A drone's outrunner motor gets hot in hover, and its spinning cap can move its own cooling air. This part does the moving.

- It is bonded on the rotor cap's flat top, the datum, which is 116 mm across inside its chamfer.
- A boss 46 mm in diameter stands in the middle, 7 mm high. The propeller hub sits on the boss and covers part of the space.
- The cap has six windows between radii of 23.5 and 56 mm, parted by 6 mm spokes at 30, 90, 150° and so on. Air comes up through them from the windings.
- Half of the motors turn clockwise and half anticlockwise, at up to 3,700 rpm. One design has to serve both.
- Rain and dust reach it.
- Six per aircraft, 360 a year.

Air at the rim wants to fly outwards, so a shrouded radial fan fits between cap and propeller. Both hands of rotation must work alike, which rules out curved vanes. I use twelve straight radial ones, 1.6 mm thick and set midway between the spokes' and the windows' centre lines.

A 1.7 mm shroud closes them from above. It slopes down towards the rim, so the passage shrinks from 4 mm at the hub to 2 mm at the outlet. The top lies 5.7 mm above the cap, 1.3 mm under the propeller hub. A central ring fits round the boss with 0.2 mm of play and centres the piece, and the 115 mm outside diameter stays on the cap's flat.

The air comes in through the cap's windows, so the piece is open below and could be moulded or milled too. At 360 a year I have it printed in PA12 powder: that needs no mould, gives one light piece, and loose powder falls out of the open underside.

The part in CadQuery (millimetres):

```python
"""Cooling cover. A shrouded fan: it draws air up through the stator and throws it out at the rim. The cap's flat top, the datum, lies at z = 86."""

import cadquery as cq

BELL_D = 120
CAP_TOP_Z = 86
BOSS_D = 46
BOSS_Z = 93


def turned(*corners):
    """A round piece, from the corners (radius, height) of its half section."""
    return cq.Workplane("XZ").polyline(corners).close().revolve(360, (0, 0), (0, 1))


inner, outer = BOSS_D / 2 + 0.2, BELL_D / 2 - 2.5
blades = cq.Workplane("XY").polarArray(0, 15, 150, 6).box(BELL_D, 1.6, 2 * BOSS_Z)
result = (
    turned((inner, CAP_TOP_Z), (outer, CAP_TOP_Z), (outer, BOSS_Z - 4), (36, BOSS_Z - 2), (inner, BOSS_Z - 2))
    .intersect(blades)
    .union(turned((inner, CAP_TOP_Z), (inner + 2, CAP_TOP_Z), (inner + 2, BOSS_Z - 3), (36, BOSS_Z - 3), (outer, BOSS_Z - 5), (outer, BOSS_Z - 3.3), (36, BOSS_Z - 1.3), (inner, BOSS_Z - 1.3)), clean=True)
)
```
